If the hose bundle of a powered glove is snagged, the pull must go into the glove and not into the hose fittings. Design the piece that does this.

A cable tie, 4.8 mm wide and 1.2 mm thick, grips the bundle above the wrist. The datum is the tie's rear edge at the bundle's underside. Just ahead of the tie the bundle's sleeve ends in a thick hem that hangs about 2.2 mm lower.

The glove offers two places to anchor to, both ahead of the wrist:
- Between two cloth layers, starting 105 mm ahead and 6 mm above the datum. The back of the hand rises forward at 27° there, then levels out, with 40 mm of length free.
- On the flat end of a webbing tether sewn to the cuff, starting 55 mm ahead and 11 mm below, with 17 mm free. The cuff lies under the front 13 mm of it.

The snag is 50 N from any direction, and either place may have to take all of it. The hoses must stay slack. The little finger's has 74 mm of length from its fitting to the tie; the fitting lies 65 mm ahead of the datum, 39 mm to the little finger's side and 15 mm above. Expect sweat and wipes. 100 per year.

The piece only ever pulls, so a tape is enough, and it lies flat under the hoses. I use woven polyester, 6 mm wide and 0.5 mm thick, cut with sealed edges. All 50 N on one leg gives 17 N/mm².

One anchor can't cover every direction: a leg that is taut for a pull toward the elbow goes slack when the bundle is lifted. So a single tape, 204 mm long, makes both legs. It passes between tie and bundle, turns round the tie's rear edge and comes back beneath it. A bar tack closes this eye, so the tie can't slip out.

The upper leg steps down 2.2 mm to pass the hem and runs about 98 mm to the layers, where some 24 mm are sewn in. The lower leg runs 55 mm to the tether and has 16 mm for its seam; the tacks go in the front 12 mm, through tether and cuff. Each seam has room for two bar tacks of 12 stitches, about 240 N at 10 N a stitch. Both legs are sewn taut. As both ends lie ahead of the wrist, bending it doesn't tighten them.

The tape alone doesn't meet a pull to the side. Both legs lie in one upright plane, so the tie swings round the cuff seam until it lies some 55 mm aside. Pulled toward the thumb, it ends about 98 mm from the little finger's fitting; a hose of 74 mm goes taut before that and loads its fitting. If the pull is also downward, the tie can get up to 103 mm away: 48 mm from fitting to seam, and 55 mm of leg.

So I ask the hoses' designer for 40 mm more length on each hose between fitting and tie, laid in flat waves on the back of the hand so that no loop stands up to catch. The little finger's hose then has 114 mm, which leaves 11 mm for its bends, and the pull stays in the tape. The other hoses and the bundle's wires would fall short by less, and need the same 40 mm. They must have it before the glove is made; until then a pull to the side isn't met. The model below draws only the tape, which stays as it is.

The part in build123d (millimetres):

```python
"""Loom stay. Leads a pull on the umbilical past tubes and wires into the glove. The loom's hem bears on the tie, and the tie runs through the stay's eye, which a bar tack shuts.
Both legs are bar-tacked taut: the upper between two cloth layers, the lower through tether and cuff. Both seams lie ahead of the wrist, so it bends without pulling on either.
A pull to the side swings the tie round the lower seam, so tubes and wires need slack for that ahead of the tie.
Origin: the middle of the tape's thickness at the tie's rear edge, 0.25 under the brief's datum. x points toward the elbow, z up from the back of the hand."""

import math
from functools import cache
from typing import NamedTuple
from build123d import *

class Bend(NamedTuple):
    """A curve in a path: toward the palm by angle, or sideways by sway."""

    start: float
    length: float
    angle: float
    sway: float = 0


def rolled(start, *runs):
    """Bends from runs that follow each other: (flat before it, radius, angle)."""
    bends = []
    for flat, radius, angle in runs:
        bends.append(Bend(start + flat, radius * math.radians(abs(angle)), angle))
        start += flat + bends[-1].length
    return tuple(bends)


def past(bends, flat):
    return bends[-1].start + bends[-1].length + flat


def spans(bends, start, end):
    """The straights and curves between two places on a path: from, to, angle, sway."""
    marks = sorted({start, end, *(m for b in bends for m in (b.start, b.start + b.length) if start + 1e-6 < m < end - 1e-6)})
    for a, z in zip(marks, marks[1:]):
        b = next((b for b in bends if b.start < (a + z) / 2 < b.start + b.length), Bend(a, z - a, 0))
        yield a, z, b.angle * (z - a) / b.length, b.sway * (z - a) / b.length


@cache
def station(bends, s, origin=0):
    """The frame at s on a path, seen from its frame at origin."""
    at = Location()
    for a, z, angle, sway in spans(bends, min(s, origin), max(s, origin)):
        if angle or sway:
            radius = (z - a) / math.radians(angle or sway)
            centre = Pos(0, 0, -radius) if angle else Pos(0, radius, 0)
            at = at * centre * Rot(0, angle, sway) * centre.inverse()
        else:
            at = at * Pos(z - a, 0, 0)
    return at if s >= origin else at.inverse()


WRIST = Pos(0, 0, 54.5)  # middle of the wrist; x toward the elbow, z out of the back of the hand
TETHER = WRIST * Pos(-17, 1, 38.2) * Rot(0, 12, 0)
TIE_WIDE = 4.8
TIE_T = 1.2
STAY_WIDE, STAY_T, STAY_R, STAY_CRANK_R = 6, 0.5, 3, 0.8  # woven polyester tape
UPPER_SLANT, LOWER_SLANT, BACK_SLOPE, CUFF_SLOPE = 4.7, 10, 27, TETHER.orientation.Y  # of its two legs, and of the glove where they leave it
UPPER_LEG = rolled(0, (12, 22, BACK_SLOPE), (1, STAY_R, UPPER_SLANT - BACK_SLOPE), (97.5, STAY_CRANK_R, -90 - UPPER_SLANT), (0.6, STAY_CRANK_R, 90))  # from between the layers, beneath the tubes, and up behind the hem
STAY_FOLD = past(UPPER_LEG, TIE_WIDE)
LOWER_LEG = rolled(STAY_FOLD, (0, (TIE_T + STAY_T) / 2, 180 - LOWER_SLANT), (54.5, STAY_R, LOWER_SLANT + CUFF_SLOPE))  # round the tie, and down to the tether's end on the cuff
STAY_LONG = past(LOWER_LEG, 16)


def along(profile, bends, start, end, origin=0):
    """A profile across x, drawn along a path."""
    with BuildPart() as drawn:
        for a, z, angle, sway in spans(bends, start, end):
            at = station(bends, a, origin)
            if angle or sway:
                radius = (z - a) / math.radians(angle or sway)
                axis = Axis((0, 0, -radius), (0, angle, 0)) if angle else Axis((0, radius, 0), (0, 0, sway))
                revolve(at * profile, axis.located(at), abs(angle or sway))
            else:
                extrude(at * profile, z - a, dir=Plane(at).x_dir)
    return drawn.part


def between(rows, s):
    """The values at s on a smooth curve through rows, which never overshoots them."""
    rates = [[(v - u) / (b[0] - a[0]) for u, v in zip(a[1:], b[1:])] for a, b in zip(rows, rows[1:])]
    slopes = [rates[0], *([2 * p * q / (p + q) if p * q > 0 else 0 for p, q in zip(a, b)] for a, b in zip(rates, rates[1:])), rates[-1]]
    k = max(i for i, row in enumerate(rows[:-1]) if row[0] <= s or i == 0)
    h = rows[k + 1][0] - rows[k][0]
    t = (s - rows[k][0]) / h
    return [(1 + 2 * t) * (1 - t) ** 2 * a + t * (1 - t) ** 2 * h * p + t * t * (3 - 2 * t) * b + t * t * (t - 1) * h * q for a, b, p, q in zip(rows[k][1:], rows[k + 1][1:], slopes[k], slopes[k + 1])]


class Cloth(NamedTuple):
    """A piece cut flat and laid along a path: rows give its two edges, and its middle lies lift above the path."""

    bends: tuple
    rows: tuple
    thickness: float
    lift: float = 0
    origin: float = 0


def tape(bends, start, end, wide, thickness, lift=0, origin=0):
    return Cloth(bends, ((start, -wide / 2, wide / 2), (end, -wide / 2, wide / 2)), thickness, lift, origin)


def laid(cloth):
    def across(s):
        left, right = between(cloth.rows, s)
        with BuildSketch(Plane.YZ) as cut:
            with Locations(((left + right) / 2, cloth.lift)):
                Rectangle(right - left, cloth.thickness)
        return cut.sketch

    start, end = cloth.rows[0][0], cloth.rows[-1][0]
    if len(cloth.rows) == 2:
        return along(across(start), cloth.bends, start, end, cloth.origin)
    count = round((end - start) / 2)
    with BuildPart() as piece:
        loft([station(cloth.bends, s, cloth.origin) * across(s) for s in (start + (end - start) * k / count for k in range(count + 1))])
    return piece.part


LOOM_STAY = tape(UPPER_LEG + LOWER_LEG, 0, STAY_LONG, STAY_WIDE, STAY_T, origin=STAY_FOLD)

result = laid(LOOM_STAY)
```
